This is the middle member of a three-part telescopic boom on a glass lifter. It slides 700 mm out of the outer member, and the inner one slides 900 mm out of it.

Positions are along the boom from the outer member's closed rear end. That member is square, 111.1 mm inside, with its mouth at 1,174 mm. The inner member is 82.55 mm square, and its nose starts at 1,332 mm when all is drawn in, with side plates that reach back to 1,291 mm at mid-height. A 56 mm long collar must fit round this member's front end, ahead of the outer mouth.

Plastic pads 4 mm thick with 0.46 mm shims run in both gaps; shims are added or left out to suit the tubes' bores. At the front they sit inside this member, held by M8 screws at the sides and top and four M12 nylon screws below. At the rear they sit on its outside, on 10 mm pegs on top and 20 mm spigots elsewhere. Worst bending is 7.5 kN·m where it leaves the outer member. 150 a year, outdoors.

Stock square tube of 101.6 × 4.76 mm in S355 fits both neighbours. It leaves 4.77 mm a side to the outer member and 4.77 mm to the inner one, so 4.46 mm of pad and shim runs with 0.3 mm of play in both. The tube is ordered with its inner weld bead scarfed to 0.25 mm at most, which passes within the play: a bead 1 mm high would jam the inner member's pads, which run along all four walls. The same limit is asked of the outer member's designer, because this member's rear pads run along that tube's four walls with the same play. Its section modulus is about 54,000 mm³, and 7.5 kN·m gives 139 MPa.

It is sawn to 1,273 mm on its axis. Drawn in, the tail stops 7 mm short of the closed end, and the mouth stands 106 mm out, which leaves room for the collar, and 11 mm to the nose's side plates at mid-height.

The mouth is cut at 26° with the lower lip forward. The lower pad carries the load there, and sits 25 mm farther out than in a square cut.

The rest is drilling and tapping. At the mouth there are 9 mm holes in the sides and top, and four M12 threads below, drilled 10.2 mm and tapped through collar and wall together once the collar is welded on. At the tail, four 10 mm holes on top hold two loaded pads, and a 20 mm hole in each other wall seats a puck.

The part in OpenSCAD (millimetres):

```openscad
// Middle tube. x = 0 lies 212 mm ahead of the outer member's closed end when all is drawn in; z is up from the tube's axis.

$fn = 96;

T5 = 4.76;
MIDDLE_TUBE = [101.6, 101.6, T5, 9.5];  // width, height, wall, radius; ordered with its inner weld bead scarfed to 0.25 at most, so that the inner member's pads pass
CLEAR_8 = 9;
MOUTH_SLANT = 26;
MIDDLE_ENDS = [-205, 1068];
PAD_BACK = 32;
PAD_SCREW = 18;
FLAT_SCREW = 13;
PUCK_SPIGOT = 20;
PUCK_AT = 35;
TAIL_PADS_AT = [30, 81];
PEG = 12;
PEG_SPIGOT = 10;

// The slanted mouth of a boom tube, so far above its axis.
function mouth(ends, up) = ends[1] - up * tan(MOUTH_SLANT);

module centred(width, height, radius) {
    offset(r = radius)
        square([width - 2 * radius, height - 2 * radius], center = true);
}

// A hollow section.
module hollow(width, height, wall, radius) {
    difference() {
        centred(width, height, radius);
        centred(width - 2 * wall, height - 2 * wall, radius - wall);
    }
}

// Cutters for round holes along z.
module holes(d, points, start = -700, end = 700) {
    for (point = points)
        translate([point[0], point[1], start])
            cylinder(d = d, h = end - start);
}

// A length of hollow section along x, its far end cut at a slant.
module sawn(section, start, end, slant) {
    difference() {
        translate([start, 0, 0])
            rotate([90, 0, 90])
                linear_extrude(end - start + 150)
                    hollow(section[0], section[1], section[2], section[3]);
        translate([end, 0, 0])
            rotate([0, -slant, 0])
                translate([0, -200, -200])
                    cube(400);
    }
}

TWO_SCREWS = [for (along = [-FLAT_SCREW, FLAT_SCREW]) [along, 0]];
FOUR_SCREWS = [for (along = [-FLAT_SCREW, FLAT_SCREW], y = [-PAD_SCREW, PAD_SCREW]) [along, y]];  // nylon, through nearly all of the lower pad in a mouth, which bears the load
PEGS = [FOUR_SCREWS[0], FOUR_SCREWS[3]];

section = MIDDLE_TUBE;
ends = MIDDLE_ENDS;
half = section[0] / 2;

// The screws of the pads in the tube's mouth: beside it (along, up), on top and below (along, across).
beside = [for (up = [-PAD_SCREW, PAD_SCREW]) [mouth(ends, up) - PAD_BACK, up]];
top = [for (p = TWO_SCREWS) [mouth(ends, half) - PAD_BACK + p[0], p[1]]];
below = [for (p = FOUR_SCREWS) [mouth(ends, -half) - PAD_BACK + p[0], p[1]]];

difference() {
    sawn(section, ends[0], ends[1], MOUTH_SLANT);

    // mouth
    rotate([90, 0, 0])
        holes(CLEAR_8, beside);
    holes(CLEAR_8, top, start = 0);
    holes(PEG, below, end = 0);  // M12 threads, drawn at their full size: drilled 10.2 and tapped through collar and wall after welding

    // tail: pegs for the two pads on top, which bear the load, and seats for three pucks
    holes(PEG_SPIGOT, [for (at = TAIL_PADS_AT, p = PEGS) [ends[0] + at + p[0], p[1]]], start = 0);
    holes(PUCK_SPIGOT, [[ends[0] + PUCK_AT, 0]], end = 0);
    rotate([90, 0, 0])
        holes(PUCK_SPIGOT, [[ends[0] + PUCK_AT, 0]]);
}
```
